A gas spring helps a robot's shoulder lift its arm. This pin joins the spring's eye to the forked arm. All depths are from the arm's outer face.

- The outer boss has a recess, 54 mm across and 8 deep, then a 25 mm H7 bore to 52.5 mm.
- The eye is 40 wide, bored 25 mm with a PTFE bush, and lies from 54 to 94 mm.
- The inner boss starts at 95.5 mm. Its 25 mm bore is blind and ends at 133 mm.
- A radial M8 thread opens into the outer bore at 35 mm.
- The spring pushes with 3 kN; the eye turns on the pin through about 190 degrees.
- Nothing may stand out of the arm's face, and the pin must come out from that side for service.
- Dusty indoor air. 300 a year.

The pin is loaded in the middle of a 43 mm gap. At most that bends it with 3,000 × 43/4 = 32 N m, or 21 MPa on 25 mm, so strength is no issue. The bushed eye asks for a hard, smooth surface, and I turn it from quenched and tempered 42CrMo4, 24.96 mm across.

A head, 53 × 8 mm, fills the recess and sets the depth. The pin is 130 mm long and stops 3 mm short of the blind bore's floor, so the head always seats first.

At 35 mm there is a groove, 6 wide and down to 20 mm across. A dog-point screw in the boss's M8 thread stands in it and keeps the pin from walking out. The groove lies 14.5 mm inside the boss, away from the bending in the gap.

Since the bore is blind, the pin can't be driven out. An M8×1 thread in the head takes a puller, and a plug closes it. Before the pin is drawn, the arm must be propped and the spring emptied at its charging valve, or its 3 kN can throw the eye forward as the pin leaves it. For the same reason the spring is pinned in empty, and charged afterwards.

The model, in build123d:

```python
"""Crank pin."""

import math
from collections import namedtuple
from build123d import *

FIT = 0.04  # play of a spigot in its H7 seat
LEAD = 0.6  # lead-in chamfer
PITCH = {3: 0.5, 4: 0.7, 5: 0.8, 6: 1, 8: 1.25, 10: 1.5, 12: 1.75}
TAP_DRILL = {3: 2.5, 4: 3.3, 5: 4.2, 6: 5, 8: 6.8, 10: 8.5, 12: 10.2}
POINT = math.tan(math.radians(31))  # a 118 degree drill's point, per mm of radius
Seat = namedtuple("Seat", "name plane d start depth lead", defaults=[0])
Pocket = namedtuple("Pocket", "name plane x0 x1 half r start depth")
Groove = namedtuple("Groove", "inner outer z0 z1 plane", defaults=[Plane.XY])  # about the plane's normal
Holes = namedtuple("Holes", "name plane spots kind d depth pitch deep", defaults=[None, None])


def up(z, x=0, y=0):
    return Plane((x, y, z), (1, 0, 0), (0, 0, 1))


def outline(*points):
    """A face through corners (x, y), or (x, y, radius) for a round one."""
    ends = []
    for k, point in enumerate(points):
        here = Vector(point[:2])
        a, b = ((Vector(points[(k + step) % len(points)][:2]) - here).normalized() for step in (-1, 1))
        r, half = (point[2] if len(point) > 2 else 0), math.radians(a.get_angle(b)) / 2
        ends.append((here + a * (r / math.tan(half)), here + (a + b).normalized() * (r / math.sin(half) - r),
            here + b * (r / math.tan(half))) if r else (here, None, here))
    edges = []
    for (a, middle, b), following in zip(ends, ends[1:] + ends[:1]):
        if middle is not None:
            edges.append(Edge.make_three_point_arc(a, middle, b))
        if (following[0] - b).length > 1e-6:
            edges.append(Edge.make_line(b, following[0]))
    return Face(Wire(edges))


def oblong(x0, x1, y0, y1, r=0):
    return outline((x0, y0, r), (x1, y0, r), (x1, y1, r), (x0, y1, r))


def oval(x0, x1, r):
    """Half circles about x0 and x1, joined by straight sides."""
    return Face(Wire([Edge.make_line((x0, -r), (x1, -r)), Edge.make_three_point_arc((x1, -r), (x1 + r, 0), (x1, r)), Edge.make_line((x1, r), (x0, r)),
        Edge.make_three_point_arc((x0, r), (x0 - r, 0), (x0, -r))]))


def drafted(face, plane, a, b, draft):
    """The face drawn out from a to b along the plane's normal, and narrowing by the draft as it goes."""
    way = plane.z_dir * math.copysign(1, b - a)
    solid = Solid.extrude(plane.offset(a) * face, way * abs(b - a))
    return solid.draft([f for f in solid.faces() if abs(f.normal_at().dot(way)) < 0.5], Plane(plane.offset(a).origin, z_dir=way), draft) if draft else solid


def prism(face, plane, a, b, round_a=0, round_b=0, draft=0):
    """The face drawn out from a to b along the plane's normal, with the rim of either end rounded."""
    solid = drafted(face, plane, a, b, draft)
    for level, r in ((a, round_a), (b, round_b)):
        if r:
            solid = solid.fillet(r, [e for e in solid.edges() if all(abs(plane.to_local_coords(e @ t).Z - level) < 1e-4 for t in (0, 0.5))])
    return solid


def spun(*points):
    """A half section (radius, z), turned about z."""
    return Solid.revolve(Plane.XZ * outline(*points), 360, Axis.Z)


def stepped(outside, inside=(), edge=LEAD):
    """A turned piece from rows (diameter, from z, to z), bottom up, with its outer corners chamfered."""
    return spun(*half_section(outside, inside, edge))


def ring(inner, outer, z0, z1):
    return stepped([(outer, z0, z1)], [(inner, z0, z1)], 0)


def flank(rows, way, edge):
    """The corners (radius, z) of the outside (way = 1) or the bore (way = -1), bottom up. A row's fourth number is a chamfer of its own."""
    points = []
    for k, (d, z0, z1, *own) in enumerate(rows):
        for z, other, sign in ((z0, k - 1, 1), (z1, k + 1, -1)):
            step = way * (d - rows[other][0]) / 2 if 0 <= other < len(rows) else 99
            c = min(own[0] if own else edge, step / 2)
            points += [(d / 2 - way * c, z), (d / 2, z + sign * c)][::sign] if c > 0 else [(d / 2, z)]
    return points


def half_section(outside, inside, edge):
    low, high = outside[0][1], outside[-1][2]
    bore = flank(inside, -1, edge) if inside else [(0, low), (0, high)]
    return [*flank(outside, 1, edge), *bore[::-1]]


def remove(*solids):
    add(list(solids), mode=Mode.SUBTRACT)


def rounded_pocket(p):
    return oval(p.x0 + p.r, p.x1 - p.r, p.r) if p.r == p.half else oblong(p.x0, p.x1, -p.half, p.half, p.r)


def tap_drill(h):
    return TAP_DRILL[h.d] if not h.pitch else h.d - h.pitch


def drilled_depth(h):
    """How deep the drill's full diameter goes under a blind thread or a blind reamed hole."""
    return h.deep or h.depth + (3 * (h.pitch or PITCH[h.d]) if h.kind == "tap" else 1.5)


def cutters(feature):
    f = feature
    if isinstance(f, Seat):
        r = f.d / 2
        mouth = [(r, -f.start - f.lead), (r + f.lead, -f.start)] if f.lead else [(r, -f.start)]
        return [spun((0, -f.depth), (r, -f.depth), *mouth, (0, -f.start)).moved(f.plane.location)]
    if isinstance(f, Groove):
        return [ring(*f[:4]).moved(f.plane.location)]
    if isinstance(f, Pocket):
        return [prism(rounded_pocket(f), f.plane, -f.depth, -f.start)]
    r, bottom = f.d / 2, [(0, -f.depth)]
    if f.kind in ("tap", "ream"):
        core, deep = (tap_drill(f) / 2 if f.kind == "tap" else r - 0.1), drilled_depth(f)
        bottom = [(0, -deep - core * POINT), (core, -deep), (core, -f.depth)]
    elif f.kind == "blind":
        bottom = [(0, -f.depth - r * POINT)]
    hole = spun(*bottom, (r, -f.depth), (r, 0), (0, 0))
    return [hole.moved(f.plane.location * Pos(x, y)) for x, y in f.spots]


def machine(features):
    """Takes seats, pockets, grooves and holes out of the piece that is being built."""
    for feature in features:
        remove(*cutters(feature))


PIN_D, PIN_LENGTH, PIN_HEAD = 25, 130, (54, 8)
CRANK_PIN_ROWS = [(PIN_D - FIT, -PIN_LENGTH, -PIN_HEAD[1], 1), (PIN_HEAD[0] - 1, -PIN_HEAD[1], 0)], []
PIN_NECK = 20
PIN_GROOVE_WIDE = 6
CRANK_GROOVE_Z, PIVOT_GROOVE_Z = -35, -13
CRANK_PIN_THREAD = Holes("puller thread", up(0), [(0, 0)], "tap", 8, 14, 1)  # closed by a plug
CRANK_PIN_GROOVE, PIVOT_PIN_GROOVE = (Groove(PIN_NECK, PIN_D + 1, z - PIN_GROOVE_WIDE / 2, z + PIN_GROOVE_WIDE / 2) for z in (CRANK_GROOVE_Z, PIVOT_GROOVE_Z))
rows = CRANK_PIN_ROWS
features = [CRANK_PIN_GROOVE, CRANK_PIN_THREAD]

with BuildPart() as piece:
    add(stepped(*rows))
    machine(features)

result = piece.part
```
